- Holds the bulb socket of a turn signal in its cast housing and returns 1.9 A from socket to housing.
- Datum: the tops of two bosses, 7 mm across, 18 mm each side of the lamp's axis. Each has an M3 thread 5.3 mm deep, open to the front.
- Socket: a steel cup, 16.8 mm outside. Its flange is 23 mm across and 0.7 mm thick, with a 1.4 mm radius underneath. The flange's rear face must lie 6.5 mm behind the datum, and the cup runs on to the rear.
- Room: the housing narrows to 29 mm across at 7.8 mm behind the datum and to 24.4 mm at 11 mm.
- Load: 100 N to the rear on the socket, when a bulb is pushed in.
- Warm, sometimes damp.
- Yearly need: 100,000.

The socket sits 6.5 mm deeper than the bosses, so the retainer is a stepped strap: a ring in the middle, two risers and two ears. The cup drops in from the front and its flange lands on the ring, so a push on the bulb presses the parts together and doesn't load the joint. A laser weld round the flange fixes it and carries the current.

I use 1.2 mm DC01 from a progressive die, then zinc plate. The ears are 10 mm wide. Half the load at 5 mm from the screw gives 50 x 5 / 2.4 mm³ = 104 MPa at most.

The ring is 24 mm across with a 19.6 mm hole, which just clears the cup's radius. That leaves a web of only 2.2 mm, which relies on the welded cup to stiffen it. Bends have a 1 mm inside radius. The ears have 3.4 mm holes for M3 screws.

CAD program (CadQuery, mm):

```python
"""Socket retainer.

z runs to the rear along the lamp's axis; the datum, the tops of the bosses, is at z = 17.5.
"""

import cadquery as cq

NECK_Z = 29.5
BOSS_Y, BOSS_Z = 18, 17.5  # bosses for the retainer
M3_CLEAR = 3.4
SOCKET_D = 15.4
SOCKET_T = 0.7
DRAW_R = 1.4
RETAINER_T, RETAINER_R, RETAINER_W, RETAINER_Z, RISER_Y, EAR_W = 1.2, 1, 24, 24, 13.6, 10
RETAINER_HOLE = SOCKET_D + 2 * (SOCKET_T + DRAW_R)


def retainer_plan(half_length):
    """The retainer's outline: a ring with two arms."""
    arms = cq.Workplane("XY").slot2D(2 * half_length, EAR_W, 90).extrude(NECK_Z)
    return (
        cq.Workplane("XY")
        .circle(RETAINER_W / 2)
        .extrude(NECK_Z)
        .union(arms)
        .edges("|Z")
        .filter(lambda e: 1 < abs(e.Center().y) < RETAINER_W / 2)
        .fillet(RETAINER_T)
    )


t, end = RETAINER_T, BOSS_Y + EAR_W / 2
r_in, r_out = RETAINER_R, RETAINER_R + RETAINER_T

side = (
    cq.Workplane("YZ")
    .moveTo(0, RETAINER_Z)
    .lineTo(RISER_Y - t - r_in, RETAINER_Z)
    .tangentArcPoint((r_in, -r_in))
    .lineTo(RISER_Y - t, BOSS_Z - t + r_out)
    .tangentArcPoint((r_out, -r_out))
    .lineTo(end, BOSS_Z - t)
    .lineTo(end, BOSS_Z)
    .lineTo(RISER_Y + r_in, BOSS_Z)
    .tangentArcPoint((-r_in, r_in))
    .lineTo(RISER_Y, RETAINER_Z + t - r_out)
    .tangentArcPoint((-r_out, r_out))
    .lineTo(0, RETAINER_Z + t)
    .close()
    .extrude(RETAINER_W, both=True)
    .mirror("XZ", union=True)
)

socket_hole = cq.Workplane("XY").circle(RETAINER_HOLE / 2).extrude(NECK_Z)
screw_holes = (
    cq.Workplane("XY")
    .pushPoints([(0, BOSS_Y), (0, -BOSS_Y)])
    .circle(M3_CLEAR / 2)
    .extrude(NECK_Z)
)

retainer = side.intersect(retainer_plan(end)).cut(socket_hole).cut(screw_holes)

result = retainer
```
